On a sterile, single-use cell scraper, this part joins the user's gloved hand to a 20 mm wide soft blade that rocks about an axis 6.8 mm above the vessel's floor. Measured from that axis, the blade's pocket (6.8 mm long, 2.8 mm wide) opens 3 mm above and ends 2.6 mm below, and each of its two 1.3 mm cheeks has a 2.8 mm eye on the axis; the blade must tilt 20° either way, and must also fit turned by 90°. Held at 20° to the floor, the part must reach 150 mm into a flask with 75 mm left outside, clear the neck's sill, and take 3 N up with 2 N forward at the lip, or a 5 N snag 10 mm off centre; 1,000,000 a year are gamma sterilised and used wet at 4 to 37 °C.

The long reach makes bending the main load, and the eyes call for pins that need no third piece. I mould it all in one from ABS, which is stiff, bears gamma and tolerates one snap.

- **Shaft:** a cross within 6.4 mm, with a 3 mm upright rib against the press and 1.8 mm arms. The heavy press gives 485 N·mm / 18.6 mm³ = 26 MPa at the collar, and about 30 MPa in the grip when held 205 mm behind the pivot, against 40 MPa yield.
- **Grip:** 7.3 mm across, with five rings that close the grooves into pockets for gloved fingers.
- **Head:** a 3 mm post with four 2.6 mm pins at 90°, so the blade fits both ways. At 6.2 mm from tip to tip, they pass right through both cheeks.
- **Stem:** it drops the head 10 mm below the shaft's axis, to clear the sill. Its underside starts 3 mm above the pivot and rises, so the blade can tilt.
- **Mould:** parted on the plane of symmetry. One pin pair lies on the parting and the other along the pull, so no slides.

The part in CadQuery (millimetres):

```python
"""Handle: origin at the pivot, shaft level along y; in use it is raised by RAKE."""

import cadquery as cq
from math import cos, radians, sin, tan

DRAFT = 1
EDGE_R = 0.4  # on the edges of ribs, rings, neck and stem
RAKE = 20  # the shaft's slope when the blade stands upright
AXIS_Z, END_Y = 10, 247
NECK_D, SHAFT_D, GRIP_D, RING_D = 6.5, 6.4, 7.2, 7.3
RIB, ARM = 3, 1.8
RINGS, RING_PITCH, RING_T, RING_DRAFT = 5, 18, 2.2, 2
COLLAR_Y, COLLAR_T = 134.5, 3.5
FLARE_L, FLARE_ANGLE = 3, 6  # the shaft swells into the collar, where it is bent most
END_T, END_R = 3.2, 2
NECK_Y, SLOPE_Y, NECK_SLOPE = 34.5, 33.5, 10
NOSE_Y, CHIN_Y, NOSE_W, FLANK_R = 6.3, 4.1, 2.9, 8
TONGUE_T = 1.3  # the lower grooves run out this far under the neck's slope
STEM_T, HEEL_Y, HEEL_Z = 2.4, 19, 7.3  # the stem runs from inside the neck down to a round post
TOE_Y, TOE_H = -1, 5  # where its front starts inside the post
KNEE_H = 3  # where its underside starts, to clear the rocking blade
POST_D, POST_H = 3, 4.4  # so that the raised stem joins it at full depth
KNEE_R = STEM_T / 2
PIN_D, PIN_SPAN, PIN_R = 2.6, 6.2, 0.25  # a second pair of pins takes the blade in line with the handle


def upright(y, z):
    """A point of the post, which stands square to the blade, in the handle's side view."""
    rake = radians(RAKE)
    return y * cos(rake) + z * sin(rake), z * cos(rake) - y * sin(rake)


def neck_top(y):
    return AXIS_Z + NECK_D / 2 - (SLOPE_Y - y) * tan(radians(NECK_SLOPE))


def cross(d):
    """Section of shaft and grip: an upright rib and two drafted arms within a circle."""
    root, tip = ARM / 2, ARM / 2 - d * tan(radians(DRAFT))
    x0, x1 = RIB / 2, RIB / 2 + d
    arms = [(x0, root), (-x0, root), (-x1, tip), (-x1, -tip),
            (-x0, -root), (x0, -root), (x1, -tip), (x1, tip), (x0, root)]
    section = cq.Sketch().rect(RIB, 2 * d).polygon(arms).circle(d / 2, mode="i").clean()
    face = section.faces().val()
    corners = [v for v in face.Vertices() if min(abs(v.X), abs(v.Y)) > ARM / 4]
    return face.fillet2D(EDGE_R, corners).outerWire()


def drafted(profile, plane, length, draft):
    """A wire extruded from a plane, with walls that open out by the draft angle."""
    end = profile.offset2D(abs(length) * tan(radians(draft)), "intersection")[0]
    solid = cq.Solid.makeLoft([profile, end.moved(cq.Location((0, 0, length)))], True)
    return cq.Workplane(obj=solid.moved(cq.Location(plane)))


def disc(y, thickness, back_draft=RING_DRAFT):
    """Half section of a ring, from the handle's axis outwards."""
    r = RING_D / 2
    front, back = r * tan(radians(RING_DRAFT)), r * tan(radians(back_draft))
    return [(y, 0), (y + thickness, 0), (y + thickness - back, r), (y + front, r), (y, 0)]


toe, nose = upright(TOE_Y, TOE_H), (NOSE_Y, neck_top(NOSE_Y))
bend_y = SLOPE_Y - (NECK_D / 2 + ARM / 2 - TONGUE_T) / tan(radians(NECK_SLOPE))
grip_y, disc_y = COLLAR_Y + EDGE_R, END_Y - END_T
side = cq.Plane.named("YZ")

groove_outline = cq.Wire.makePolygon(
    [(0, 0), (COLLAR_Y, 0), (COLLAR_Y, AXIS_Z - ARM / 2), (bend_y, AXIS_Z - ARM / 2),
     (0, neck_top(0) - TONGUE_T)], close=True)
grooves = (
    drafted(groove_outline, cq.Plane.named("YZ", (RIB / 2, 0, 0)), NECK_D / 2, DRAFT)
    .faces("<X").edges().fillet(EDGE_R)
    .mirror("YZ", union=True)
)

stem_outline = cq.Wire.makePolygon(
    [toe, upright(0, KNEE_H), (HEEL_Y, HEEL_Z), (HEEL_Y, AXIS_Z - ARM / 2), nose], close=True)
stem = (
    drafted(stem_outline, side, STEM_T / 2, -DRAFT)
    .mirror("YZ", union=True)
    .faces("|X").edges().fillet(EDGE_R)
)

# A round-ended post, blended into the stem, with four round pins
post = (
    cq.Workplane(origin=(0, 0, POST_H / 2))
    .cylinder(POST_H + POST_D, POST_D / 2)
    .edges("%CIRCLE").fillet(POST_D / 2)
)
raised_stem = stem.rotate((0, 0, 0), (1, 0, 0), RAKE)


def on_joint(edge):
    """Whether an edge lies where the post and the stem meet."""
    middle = cq.Vertex.makeVertex(*edge.positionAt(0.5).toTuple())
    return all(middle.distance(body.val()) < 1e-3 for body in (post, raised_stem))


head = post.union(raised_stem).edges().filter(on_joint).fillet(KNEE_R)
for axis in ((1, 0, 0), (0, 1, 0)):
    head = head.union(cq.Workplane().cylinder(PIN_SPAN, PIN_D / 2).rotate((0, 0, 0), axis, 90))
head = head.faces("%PLANE").filter(lambda f: f.Center().z < PIN_D / 2).edges().fillet(PIN_R)

# Neck: a round rod with a sloping top, hollow flanks, and a keel between two grooves
slope_outline = cq.Wire.makePolygon(
    [toe, nose, (NECK_Y, neck_top(NECK_Y)), (0, AXIS_Z + NECK_D)], close=True)
flanks = (
    cq.Workplane(origin=(0, CHIN_Y, AXIS_Z))
    .rarray(NOSE_W + 2 * FLANK_R, 1, 2, 1)
    .cylinder(2 * NECK_D, FLANK_R)
)
handle = (
    cq.Workplane("XZ", origin=(0, NECK_Y, AXIS_Z))
    .circle(NECK_D / 2)
    .extrude(NECK_Y - CHIN_Y + TONGUE_T)
    .cut(drafted(slope_outline, side, NECK_D, DRAFT).mirror("YZ", union=True))
    .cut(flanks)
    .faces("not (%CYLINDER or |Y)").edges()
    .filter(lambda e: abs(e.Center().x) > NOSE_W / 3)
    .fillet(EDGE_R)
    .cut(grooves)
)

# Shaft, its flare into the collar, and grip
for d, start, end in ((SHAFT_D, NECK_Y, grip_y - FLARE_L), (GRIP_D, grip_y + EDGE_R, disc_y + 2 * EDGE_R)):
    handle = handle.union(
        cq.Workplane("XZ", origin=(0, start, AXIS_Z))
        .placeSketch(cq.Sketch().face(cross(d)))
        .extrude(start - end)
    )
flare_plane = cq.Plane.named("XZ", (0, grip_y - FLARE_L, AXIS_Z))
handle = handle.union(drafted(cross(SHAFT_D), flare_plane, -FLARE_L, FLARE_ANGLE))

# Collar, rings and end disc
rings = cq.Sketch().polygon(disc(COLLAR_Y, COLLAR_T))
for k in range(1, RINGS + 1):
    rings = rings.polygon(disc(disc_y - k * RING_PITCH, RING_T))
rings = rings.vertices(">Y").fillet(EDGE_R).reset()
end_disc = (
    cq.Sketch()
    .polygon(disc(disc_y, END_T, 0))
    .vertices(">Y exc >X").fillet(EDGE_R).reset()
    .vertices(">X and >Y").fillet(END_R).reset()
)
for profile in (rings, end_disc):
    handle = handle.union(
        cq.Workplane("YZ", origin=(0, 0, AXIS_Z))
        .placeSketch(profile)
        .revolve(360, (0, 0, 0), (1, 0, 0))
    )

# Stem, post and pins
result = handle.union(head.rotate((0, 0, 0), (1, 0, 0), -RAKE))
```
